Two lamps light a cooker from the underside of a range hood. The panel that holds them closes the front of the hood's opening and comes off for service.

- Space: 325 mm wide and 96 mm front to back, between the opening's front edge and the grease filter.
- Fixing: two M4 nuts, 153 mm each side of centre and 47.5 mm behind the opening's front edge, in brackets whose lower faces are 0.8 mm above the hood's underside. The brackets reach 30 mm to front and rear of the screw line and inward to 145 mm from centre.
- Lamps: 90 mm each side of centre, 47 g each, with a 56 mm body, a 70 mm rim below and spring clips above.
- A cable crosses 14 mm above the underside.
- The face is in sight, flush with a brushed steel hood, and is wiped free of grease.
- Yearly need: 30,000.

Flush with a brushed hood and wiped often, the panel is 430 stainless steel. The brackets leave 0.8 mm, which sets the gauge.

Sheet this thin would flex over its length when wiped, so both long edges are folded up 11 mm. The folds stay 3 mm below the cable and stand 46 mm from the middle line, outside the brackets' 30 mm. At 324 x 94 mm the panel has 0.5 mm clearance at each end and 2 mm in all from front to back.

The 58 mm lamp holes pass the 56 mm bodies and leave 6 mm of rim all round to cover the edge. The screw holes are 4.8 mm, which gives the M4 screws room to centre the panel by eye. Everything is pierced flat and folded in the same die, with the holes well away from the bends.

The part in FreeCAD (millimetres):

```python
"""Lamp panel."""

import FreeCAD as App
import Part
from FreeCAD import Vector

SKIN = 0.8
M4_CLEAR = 4.8
OPENING_W = 325
LAMP_X = 90
LAMP_HOLE = 58
PANEL_SCREW_X = 153
PANEL_W, PANEL_D = OPENING_W - 1, 94
FILTER_H = 11


def rounded_box(depth, z, radius):
    """Box standing on z, its two long bottom edges rounded."""
    box = Part.makeBox(
        PANEL_W, depth, FILTER_H, Vector(-PANEL_W / 2, -depth / 2, z)
    )
    edges = [
        e
        for e in box.Edges
        if e.BoundBox.XLength > 1 and e.BoundBox.ZMax < z + 1
    ]
    return box.makeFillet(radius, edges)


# Bent sheet: inside radii are SKIN
inside = rounded_box(PANEL_D - 2 * SKIN, SKIN, SKIN)
panel = rounded_box(PANEL_D, 0, 2 * SKIN).cut(inside)

for x, d in ((LAMP_X, LAMP_HOLE), (PANEL_SCREW_X, M4_CLEAR)):
    for hole_x in (-x, x):
        panel = panel.cut(
            Part.makeCylinder(d / 2, SKIN + 2, Vector(hole_x, 0, -1))
        )

result = panel
Part.show(result)
```
